- Seals the round lid of a steam autoclave against 2.4 bar gauge inside, and against full vacuum.
- Datum: the lid's axis and flat underside, 416 mm across.
- The rim has a flat ledge 3 mm below the datum, from radius 202.7 to 212 mm. The lid comes to rest over this ledge with the gasket between.
- Inside the ledge the rim's bore is a cone, narrowing from radius 202.7 mm at the ledge to 200 mm at 15.5 mm below the datum.
- A flat steel ring, radius 180 to 194 mm, clamps the gasket to the lid. Twelve steel sleeves, 7 mm across at radius 187 mm, hold the ring 2.5 mm below the lid.
- The lid swings down on a hinge and is closed with one hand, so drag must be low.
- Steam at up to 135 °C, saline, 70% ethanol.
- 300 a year, plus spares.

Pressure should tighten this seal, because a gasket squeezed hard enough by the closing lid alone would need more than one hand. So a lip hangs 13.5 mm below the flange, with steam on its inner side pushing it against the rim's cone. At rest it reaches radius 201.3 mm where the cone measures 200.5 mm, about 0.8 mm of interference. Its bevelled nose narrows to 199.3 mm and leads it in.

The flange is 3 mm thick and reaches radius 207 mm. It fills the gap over the ledge, and vacuum presses it down there.

Under the clamp ring, only the land outside radius 191 mm is 3 mm thick. It is squeezed to 2.5 mm, or 17%. Further in, the web is 2.3 mm and stays loose, so the screws compress a 3 mm band instead of 14 mm. Twelve 7.4 mm holes pass the sleeves.

It is compression moulded in silicone, which stands 135 °C steam, with the mould's parting line kept off the sealing lip.

The part in build123d (millimetres):

```python
"""Lid gasket."""

from math import cos, radians, sin, tan
from build123d import *

GASKET_T = 3
RING_SCREW_R = 187
RING_SCREWS = 12
LIMITER_D = 7
GASKET_WEB, LAND_R = 2.3, 191  # the ring squeezes only the land outside the screws
CUT = Mode.SUBTRACT


def circle_of(d, count, start=0):
    return [(d / 2 * cos(radians(start + 360 * k / count)), d / 2 * sin(radians(start + 360 * k / count))) for k in range(count)]


def rounded(points, closed=False):
    """A wire through (corner, radius) pairs."""
    runs = []
    for k, (b, r) in enumerate(points):
        if not r:
            runs.append([b])
            continue
        u, v = (points[k - 1][0] - b).normalized(), (points[(k + 1) % len(points)][0] - b).normalized()
        half = radians(u.get_angle(v)) / 2
        runs.append([b + u * r / tan(half), b + (u + v).normalized() * r * (1 / sin(half) - 1), b + v * r / tan(half)])
    edges = []
    for run, after in zip(runs, runs[1:] + runs[:closed]):
        edges += [Edge.make_three_point_arc(*run)] if len(run) > 1 else []
        edges.append(Edge.make_line(run[-1], after[0]))
    return Wire(edges)


def outline(points):
    """A face inside corners (x, y) or (x, y, radius)."""
    face = Face(rounded([(Vector(p[:2]), sum(p[2:])) for p in points], True))
    return face if face.normal_at().Z > 0 else outline(points[::-1])


def turned(points):
    with BuildPart() as p:
        with BuildSketch(Plane.XZ):
            add(outline(points))
        revolve()
    return p.part


def bore(places, d, depth):
    """Holes in the part being built, reaching depth to both sides of each place."""
    with Locations(*places):
        Cylinder(d / 2, 2 * depth, mode=CUT)


GASKET = [(180, 0), (207, 0), (207, -GASKET_T), (198, -GASKET_T), (201.3, -13), (201.1, -14), (199.3, -16.5), (198.7, -16.5), (194.8, -GASKET_T),
          (LAND_R, -GASKET_T), (LAND_R, -GASKET_WEB), (180, -GASKET_WEB)]

with BuildPart() as p:
    add(turned(GASKET))
    bore(circle_of(2 * RING_SCREW_R, RING_SCREWS), LIMITER_D + 0.4, GASKET_T)

result = p.part
```
